- One of eight supports for a long 35 mm shaft that swings the glass stops of a cutting table.
- Datum: the shaft's axis; y to the back, z up.
- Shaft bearing: a flanged bush, 41 mm outside and 12 mm long, pressed in.
- Below: the top of a steel tube at z = -30, flat from y = -17 to 63.
- Above: a deck board at z = 30, which may rest on the bracket.
- Behind: the front wall of a sheet-metal air tray at y = 45, from z = -30 to 30. The tray is laid after welding and may touch the bracket.
- In front: an upright steel bar whose back face is at y = -120, from z = -30 to 30. It needs holding here against bending.
- Load: 2.1 kN on the shaft, toward the front.
- Room along the shaft: 40 mm.
- Painted frame, indoors.
- 480 a year.

The bracket has three neighbours in one plane: tube, shaft and front bar. One flat plate reaches all three, so it is laser-cut from S235 and welded in place. Only the 41 mm seat is bored on the mill, because a laser-cut hole is too rough and tapered for a press fit.

The plate is 12.7 mm thick, which holds the full 12 mm of the bush. It is 60 mm high and fills the space between tube and deck. That leaves 9.5 mm of steel above and below the seat: 2,100 / (2 x 9.5 x 12.7) = 9 N/mm². On the tube, the load's 30 mm lever gives 63,000 / (12.7 x 62² / 6) = 8 N/mm².

A nose 40 mm high runs forward to y = -120 and is welded to the bar, so the bar needs no bracket of its own. The nose is cut away underneath.

At one of the eight places the nose meets the bar at a tapped M5 hole, at z = 15, which takes a screw of the wooden rim. The hole's centre lies 0.7 mm inside the plate's side face, so the weld of a plain nose would run into the thread. A half-round notch of 8 mm radius in the nose's end keeps the plate 5.5 mm away from the thread. The weld stops at the notch: on each side of the plate it runs for 17 mm below and 7 mm above. All eight plates have the notch, so they stay one part.

CAD program (OpenSCAD, mm):

```openscad
/*
Shaft bracket. Stands on the steel tube, carries the shaft and, on its nose, holds the front bar.

Drawn flat, from the shaft's axis: x here is the brief's y, y here is its z, and the thickness runs along the shaft.
*/

$fn = 96;
eps = 0.01;

PLATE_13 = 12.7;
RIB_TUBE = [40, 60, 2];
RIM = 22;
FELT = 3;
DECK = 22;
RIB_TOP = -FELT - DECK;
EDGE_BAR = 8;
SHAFT_AT = [150, RIB_TOP - RIB_TUBE[1] / 2];
SHAFT_BUSH = 41;
RIM_SCREW_Z = -40;  // a rim screw's height in the bar
SCREW_NOTCH = 16;   // the notch's diameter

nose = RIM + EDGE_BAR - SHAFT_AT[0];
half = RIB_TUBE[1] / 2;
back = 45;
inner_r = 10;  // under the nose
outer_r = 5;   // top corner at the back

module outline() {
    difference() {
        offset(r = -inner_r) offset(delta = inner_r)
            polygon([
                [nose, -10], [-45, -10], [-32, -half],
                [back, -half], [back, half], [nose, half]
            ]);
        translate([back - outer_r, half - outer_r])
            difference() {
                square(outer_r + eps);
                circle(r = outer_r);
            }
    }
}

linear_extrude(PLATE_13)
    difference() {
        outline();
        circle(d = SHAFT_BUSH);
        // half of it lies in the nose, and keeps the weld off the screw's thread
        translate([nose, RIM_SCREW_Z - SHAFT_AT[1]])
            circle(d = SCREW_NOTCH);
    }
```
